Where the telescope of a surveying instrument turns between its supports, a gap at each side lets in dust and rain, and something has to close it. The gap is 2.1 mm wide, between a turning steel flange 39.5 mm across and the flat end of a fixed bush 40 mm across. Through it passes a steel shoulder 23 mm in diameter that turns with the flange. The telescope is swung by hand and must still move lightly. Protection is to IP55, with storage up to 70 °C. At two sides per instrument that makes 4,000 a year.

The gap is short, flat and turns slowly, so a soft washer that touches both faces is enough; common lip seals are wider than 2.1 mm. Closed-cell foam takes up no water and follows small errors of the faces.

It is cut from 3 mm sheet, so the gap squeezes it by 0.9/3 = 30 %. The bore is 22.4 mm, 0.6 mm under the shoulder, so the ring grips it and turns with it; the rubbing happens at the bush, where it is greased.

The outside stops at 31 mm. At about 60 kPa of foam pressure that width pushes with π(15.5² − 11.5²) × 0.06 = 20 N. Filling the whole 40 mm face would give 50 N and the drag to match. A flat ring needs no mould: a steel-rule die cuts it from sheet.

The model, in FreeCAD:

```python
"""Dust ring."""

import FreeCAD as App
import Part
from FreeCAD import Vector

FOAM_RING_T = 3
SHOULDER_D = 23

outer = Part.makeCylinder((SHOULDER_D + 8) / 2, FOAM_RING_T)
bore = Part.makeCylinder((SHOULDER_D - 0.6) / 2, FOAM_RING_T)
ring = outer.cut(bore)

result = ring
Part.show(result)
```
